Operator's panel across the top front of an 810 mm wide machine. Datum: x from the middle, height h from the panel's underside.

- Screen: body 384 x 294, 50 deep, 4.7 kg, centred at x 0, h 194.
- Two gauges with 40 mm necks: x -305, h 226 and 312.
- Flowmeter pair, 47 x 104 together: centred at x -302, h 92. An M4 screw for its bracket at x -305, h 178.
- Two 22 mm panel switches (22.3 holes): x 290, h 159 and 259.
- A wall behind, open in its middle, sends six M4 screws forward at x 0 and ±240, h 28 and 375.
- Separate 1.5 mm plates are welded over both ends, within the 810.
- The cabinet's top is at h 419.
- Clean, dry side of the machine; 120 needed yearly.

All the cut-outs lie in one face, so a single laser-cut blank of 1.5 mm DC01 does the job. Five bends with a 3 mm inside radius turn it into a channel 807 long, 417 high and 92 deep. The two end plates make up the 810. Behind the 50 mm screen body, 42 mm remain to the wall for its plugs.

The back edges fold in again, 52 mm at the top and 38 at the bottom. These flanges lie flat on the wall and hold the six screws. An M4 thread would get only two turns in 1.5 mm sheet, so they take clinch nuts.

The screen's opening is 385 x 295, half a millimetre free on each side. A 24 mm bevel runs along the upper front edge. The panel is powder coated after the ends are welded on.

The part in build123d (millimetres):

```python
"""Console."""

import math
from collections import Counter
from build123d import *

RIGHT = (1, 0, 0)
FRONT = (0, -1, 0)
REAR = (0, 1, 0)
DOWN = (0, 0, -1)
UP = (0, 0, 1)
CUT = Mode.SUBTRACT
CLEAR = {3: 3.4, 4: 4.5, 5: 5.5, 6: 6.6, 8: 9, 10: 11, 12: 13.5}
COUNTERBORE = {3: 6.5, 4: 8, 5: 10, 6: 11, 8: 15, 10: 18, 12: 20}
CLINCH_HOLE = 5.4
WIDTH = 810
SHEET, THICK_SHEET = 1.5, 2
TOWER_FACE_Y = 385
CONSOLE_Y, CONSOLE_Z, CONSOLE_TOP, CONSOLE_BEVEL = 293, 1281, 1698, 24
SCREEN_Z = 1475
SCREEN_W = 384
SCREEN_H = 294
GAUGE_X = -305
GAUGE_ZS = (1593, 1507)
METER_XS = (-314, -290)
METER_Z = 1373
METER_W = 23
METER_H = 104
METER_SCREW_Z = 1459
SWITCH_X = 290
STOP_Z = 1540
KEY_Z = 1440
SWITCH_HOLE = 22.3
TUBE_WALL = 3
FILM_FRAME_T = 1.2
CLAMP_H = FILM_FRAME_T + 1
CLAMP_PIVOT = 4
WAVE_H = 0.8


def place(origin, z=UP, x=None):
    """A place with its z along a way; y points up where z lies level."""
    return Location(Plane(origin, x_dir=x or (RIGHT if z in (UP, DOWN) else Vector(UP).cross(Vector(z))), z_dir=z))


def point(at, *local):
    return tuple((at * Pos(*local)).position)


def heading(at, way):
    return tuple(round(v, 9) + 0 for v in (at * Pos(*way)).position - at.position)


def span(size, middle=0):
    return middle - size / 2, middle + size / 2


CONSOLE = Pos(0, CONSOLE_Y, CONSOLE_Z)
METER_BRACKET = Pos(GAUGE_X, CONSOLE_Y + SHEET, METER_SCREW_Z)


class Bolts:
    """Like screws at one joint. The spots lie on the face of the tapped piece, way points into it, grip is what the heads clamp."""
    KINDS = {"Cap": "ISO4762", "Button": "ISO7380", "Shoulder": f"low-head shoulder screw {CLAMP_PIVOT} x {CLAMP_H + WAVE_H:g},"}
    every, count = [], Counter()

    def __init__(self, head, d, length, grip, way, spots, on=(Location(),)):
        self.head, self.d, self.length, self.grip, self.way = head, d, length, grip, heading(on[0], way)
        self.piece, self.standard = f"{head} screw M{d}x{length}", f"{self.KINDS[head]} M{d}x{length}"
        self.out = tuple(0 - v for v in self.way)
        self.faces = [place(point(at, *spot), self.out) for at in on for spot in spots]
        self.copies = [f"{self.piece}-{self.count[self.piece] + k + 1}" for k in range(len(self.faces))]
        self.count[self.piece] += len(self.faces)
        self.nut, self.nuts = None, {}
        self.every.append(self)

    def into(self, nut, wall, *holders):
        """A wall thinner than the screw's diameter carries nuts. The holders share them in turn."""
        self.nut, self.wall = nut, wall
        self.nuts = {f"{nut}-{self.count[nut] + k + 1}": holders[k * len(holders) // len(self.faces)] for k in range(len(self.faces))}
        self.count[nut] += len(self.faces)
        return self

    def in_tube(self, *tubes):
        return self.into(f"Rivet nut M{self.d}", TUBE_WALL, *tubes)

    def in_sheet(self, *sheets, t=THICK_SHEET):
        return self.into("Clinch nut", t, *sheets)

    def in_stainless(self, *sheets, t=THICK_SHEET):
        return self.into("Stainless clinch nut", t, *sheets)


CONSOLE_BOLTS = Bolts("Button", 4, 8, SHEET, FRONT, [(x, TOWER_FACE_Y, z) for x in (-240, 0, 240) for z in (CONSOLE_Z + 28, CONSOLE_TOP - 42)]).in_sheet("Console-1", t=SHEET)
METER_BRACKET_BOLT = Bolts("Button", 4, 8, SHEET, REAR, [(0, 0, 0)], [METER_BRACKET]).in_sheet("Meter bracket-1")
WAY = {"x": Vector(RIGHT), "y": Vector(REAR), "z": Vector(UP)}


def across(axis, at):
    return {"x": Plane.YZ.offset(at), "y": Plane.XZ.offset(-at), "z": Plane.XY.offset(at)}[axis]


def block(xs, ys, zs, mode=Mode.ADD):
    with Locations((sum(xs) / 2, sum(ys) / 2, sum(zs) / 2)):
        Box(*(abs(b - a) for a, b in (xs, ys, zs)), mode=mode)


def bores(axis, ends, d, spots=((0, 0),)):
    with Locations(across(axis, sum(ends) / 2)):
        with Locations(*spots):
            Cylinder(d / 2, max(ends) - min(ends), mode=CUT)


def strip(line, t, r):
    """The section of a bent sheet: the metal lies left of the line, r is the inside radius."""
    line = [Vector(*p) for p in line]
    ways = [(b - a).normalized() for a, b in zip(line, line[1:])]
    lefts = [Vector(-w.Y, w.X) for w in ways]
    edges = [Edge.make_line(line[k], line[k] + lefts[k] * t) for k in (0, -1)]
    for off in (0, t):
        here = line[0] + lefts[0] * off
        for k, (a, b) in enumerate(zip(ways, ways[1:])):
            turn = math.atan2(a.cross(b).Z, a.dot(b))
            back = (r + t * (turn > 0)) * math.tan(abs(turn) / 2)
            start, end = line[k + 1] - a * back + lefts[k] * off, line[k + 1] + b * back + lefts[k + 1] * off
            edges += [Edge.make_line(here, start)] if (start - here).length > 1e-6 else []
            edges.append(Edge.make_tangent_arc(start, a, end))
            here = end
        edges.append(Edge.make_line(here, line[-1] + lefts[-1] * off))
    return Face(Wire.combine(edges)[0])


def bent(axis, ends, line, t=SHEET, r=None):
    """A sheet whose bends all run along one axis."""
    extrude(across(axis, min(ends)) * strip(line, t, r or t), max(ends) - min(ends), dir=WAY[axis])


def drilled(piece, bolts, places, d, ends, countersink=0):
    """Holes at those screws of a joint that meet the piece; ends run from the joint's face toward the heads."""
    box = piece.part.bounding_box(optimal=False)
    near = lambda p: all(lo - 8 <= v <= hi + 8 for lo, v, hi in zip(box.min, p, box.max))
    spots = {tuple(round(v, 2) + 0 for v in spot.position): spot for at in places or [Location()] for face in bolts.faces if near((spot := at.inverse() * face).position)}
    if spots:
        with Locations(*[spot * Pos(0, 0, sum(ends) / 2) for spot in spots.values()]):
            Cylinder(d / 2, ends[1] - ends[0], mode=CUT)
        if countersink:
            with Locations(*spots.values()):
                Cone(d / 2, countersink / 2, (countersink - d) / 2, align=(Align.CENTER, Align.CENTER, Align.MAX), mode=CUT)


def cleared(piece, joints, *places, sunk=0):
    """Clearance holes, with counterbores that run up to sunk above the heads' seats."""
    for bolts in joints:
        drilled(piece, bolts, places, CLEAR[bolts.d], (0, bolts.grip))
        if sunk:
            drilled(piece, bolts, places, COUNTERBORE[bolts.d], (bolts.grip, bolts.grip + sunk))


def clinch_holes(piece, joints, *places):
    for bolts in joints:
        drilled(piece, bolts, places, CLINCH_HOLE, (-bolts.wall, 0))


def about(built, datum):
    """A piece that is laid out on the cabinet's sizes, with its own datum as origin."""
    with BuildPart() as piece:
        add(datum.inverse() * built.part)
    return piece.part


CONSOLE_LINE = [(TOWER_FACE_Y, CONSOLE_TOP), (CONSOLE_Y + CONSOLE_BEVEL, CONSOLE_TOP), (CONSOLE_Y, CONSOLE_TOP - CONSOLE_BEVEL), (CONSOLE_Y, CONSOLE_Z), (TOWER_FACE_Y, CONSOLE_Z)]

face = (CONSOLE_Y, CONSOLE_Y + SHEET)
with BuildPart() as sheet:
    bent("x", span(WIDTH - 2 * SHEET), [(TOWER_FACE_Y, CONSOLE_TOP - 52), *CONSOLE_LINE, (TOWER_FACE_Y, CONSOLE_Z + 38)], r=3)
    block(span(SCREEN_W + 1), face, span(SCREEN_H + 1, SCREEN_Z), CUT)
    block((METER_XS[0] - METER_W / 2 - 0.3, METER_XS[1] + METER_W / 2 + 0.3), face, span(METER_H + 0.6, METER_Z), CUT)
    bores("y", face, 40.5, [(GAUGE_X, z) for z in GAUGE_ZS])
    bores("y", face, SWITCH_HOLE, [(SWITCH_X, STOP_Z), (SWITCH_X, KEY_Z)])
    cleared(sheet, [METER_BRACKET_BOLT])
    clinch_holes(sheet, [CONSOLE_BOLTS])

result = about(sheet, CONSOLE)
```
